Needed: 300 pulleys a year to drive a mower's 1,500 W generator at about 3,700 rpm from an engine pulley of 85 mm pitch diameter that turns at 3,300 rpm. The belt is a cogged A section, 13 wide and 8 high, with its pitch line 3.3 below its back, and it runs 10 mm below the shoulder of the generator's 17 mm shaft; the shaft ends 19 below that shoulder and has a 5 × 5 × 16 key standing 2 mm proud. A 26 mm washer and an M8 bolt close the end. The pulley is fitted on the bench and then lowered with the generator through an opening 90 mm wide, and it works in dust under the deck.

The speeds give 85 × 3,300 / 3,700 = 75.8 mm, so the pitch diameter is 75 and the generator turns at 3,740 rpm. With the belt's back flush at the rim the outside is 81.6 mm, which passes the 90 mm opening.

The width is 20 mm. That centres the groove 10 below the shoulder and leaves the pulley 1 mm longer than the shaft, so the washer clamps the pulley and not the shaft's end. The groove has a 34 degree angle and is 11 deep: the belt wedges on its flanks with 3 mm free beneath.

The generator needs roughly 4.8 N m, which loads the key with only 26 MPa. C45 is chosen because it turns cleanly and its groove wears slowly in dust. Rim, groove and bore are turned in one chucking so that the belt runs true, then the keyway is broached and the piece blackened.

The model, in CadQuery:

```python
"""Generator pulley."""

import math
import cadquery as cq

LEAD_IN = 0.5
KEYS = {4: (4, 2.5, 1.8), 5: (5, 3, 2.3), 6: (6, 3.5, 2.8), 8: (7, 4, 3.3)}  # DIN 6885, by width: height, depth in shaft, in hub
GENERATOR_SHAFT = 17
GENERATOR_KEY = (5, 16)
BELT_W = 13
BELT_PITCH_LINE = 3.3
BELT_ANGLE = 34
GROOVE_DEPTH = 11
GENERATOR_PULLEY = 75
PULLEY_W = 20


def hub_keyway(bore, key):
    """The broached keyway of a hub, toward +X."""
    width = key[0]
    return cq.Workplane("XY").box(bore / 2 + KEYS[width][2], width, PULLEY_W, centered=(False, True, False))


def pulley_profile(pitch_d, shaft):
    r, middle = pitch_d / 2 + BELT_PITCH_LINE, PULLEY_W / 2
    root = BELT_W / 2 - GROOVE_DEPTH * math.tan(math.radians(BELT_ANGLE / 2))
    return [(shaft / 2, 0), (r, 0), (r, middle - BELT_W / 2), (r - GROOVE_DEPTH, middle - root), (r - GROOVE_DEPTH, middle + root),
            (r, middle + BELT_W / 2), (r, PULLEY_W), (shaft / 2, PULLEY_W)]


pitch_d = GENERATOR_PULLEY
shaft = GENERATOR_SHAFT
key = GENERATOR_KEY

wheel = (
    cq.Workplane("XZ")
    .polyline(pulley_profile(pitch_d, shaft))
    .close()
    .revolve(360, (0, 0, 0), (0, 1, 0))
    .faces("<Z or >Z")
    .edges()
    .chamfer(LEAD_IN)
    .cut(hub_keyway(shaft, key))
)

result = wheel
```
